We need the track for a small shuttle that hangs from a restaurant ceiling; 100 lengths of 2,550 mm a year. Heights are from the surface the wheels run on, widths from the mid-plane.
- Load wheels, 60 mm in diameter, tread from 12 to 28.5 mm on each side. Worst load is 215 N on one wheel.
- Guide rollers reach 32.6 mm out, at heights of 45.5 to 56.5 mm.
- An 18 mm pin passes down through the middle.
- A sprung wheel with a 43 mm tread pushes up from below with 230 N. The shuttle's cover begins at -10 mm.
- An insulating conductor holder slides in: a plate 60 mm wide at 79.5 to 81.7 mm, with two pockets hanging to 74.5 mm, out to 26 mm.
- Hangers sit on top, 750 mm each side of the middle, with M8 slot nuts 19.4 mm wide and 8 mm thick.

Steam and daily wiping.

Everything here is constant along the length, so one extruded section in 6063-T6 does it all, sawn to length.

The bottom slot is 22 mm wide, which gives the 18 mm pin 2 mm each side and still leaves flange under the whole tread. The inner walls stand 33 mm out, 0.4 mm clear of the guide rollers. The flanges are 5 mm thick. A 215 N wheel acts about 13 mm from the wall; if 30 mm of flange carries it, the stress is 22 MPa. The 4 mm side wall is worse off: the load hangs 14.75 mm from its middle, which over the same 30 mm gives 40 MPa in bending and 2 MPa in tension, about 41 MPa in all. 6063-T6 yields at 170 MPa or more, so both hold. The flange's underside, at -5 mm, is the sprung wheel's track and clears the cover.

Small ledges at 79.5 mm carry the conductor plate by its edges and leave the pockets free. Above the roof a T-slot, 20 mm wide inside with a 10 mm mouth, takes the nuts anywhere along the rail. Two closed voids beside it save metal. The outside is 74 x 110 mm with 4 mm side walls.

CAD program (build123d, mm):

```python
"""Rail."""

from build123d import *

X = Vector(1, 0, 0)
LEAD_IN = 0.5
RAIL_L, RAIL_W, RAIL_H, RAIL_WALL, RAIL_FLANGE, RAIL_SLOT, RAIL_ROOF = 2550, 74, 110, 4, 5, 22, 82
RAIL_TOP, NUT_SLOT, NUT_ROOM, RAIL_RIB = RAIL_H - RAIL_FLANGE, 10, 20, 3  # T-slot for M8 nuts
CARRIER_W = 60
CARRIER_LEDGE = 79.5


def both_sides(*half):
    return [*half, *((-y, z) for y, z in reversed(half))]


def rail_section():
    """y across, z up from the running surface: wheel room, ledges for the conductor carrier, a T-slot between two voids."""
    inner, ledge, web, lip = RAIL_W / 2 - RAIL_WALL, CARRIER_W / 2 + 0.2, RAIL_ROOF + RAIL_RIB, RAIL_TOP - RAIL_WALL
    with BuildSketch() as section:
        with Locations((0, RAIL_H / 2 - RAIL_FLANGE)):
            RectangleRounded(RAIL_W, RAIL_H, 2)
        Polygon(*both_sides((RAIL_SLOT / 2 + LEAD_IN, -RAIL_FLANGE), (RAIL_SLOT / 2, LEAD_IN - RAIL_FLANGE), (RAIL_SLOT / 2, 0), (inner, 0), (inner, CARRIER_LEDGE - 2.5),
                            (ledge - 2.4, CARRIER_LEDGE - 2.5), (ledge - 2.4, CARRIER_LEDGE), (ledge, CARRIER_LEDGE), (ledge, RAIL_ROOF)), align=None, mode=Mode.SUBTRACT)
        Polygon(*both_sides((NUT_ROOM / 2, web), (NUT_ROOM / 2, lip), (NUT_SLOT / 2, lip), (NUT_SLOT / 2, RAIL_TOP)), align=None, mode=Mode.SUBTRACT)
        with Locations(*((side * (RAIL_W + NUT_ROOM) / 4, (RAIL_ROOF + RAIL_TOP) / 2) for side in (1, -1))):
            RectangleRounded((RAIL_W - NUT_ROOM) / 2 - 2 * RAIL_RIB, RAIL_TOP - RAIL_ROOF - 2 * RAIL_RIB, 1.5, mode=Mode.SUBTRACT)
    return section.sketch


with BuildPart() as rail:
    extrude(Plane.YZ.offset(-RAIL_L / 2) * rail_section(), amount=RAIL_L, dir=X)

result = rail.part
```
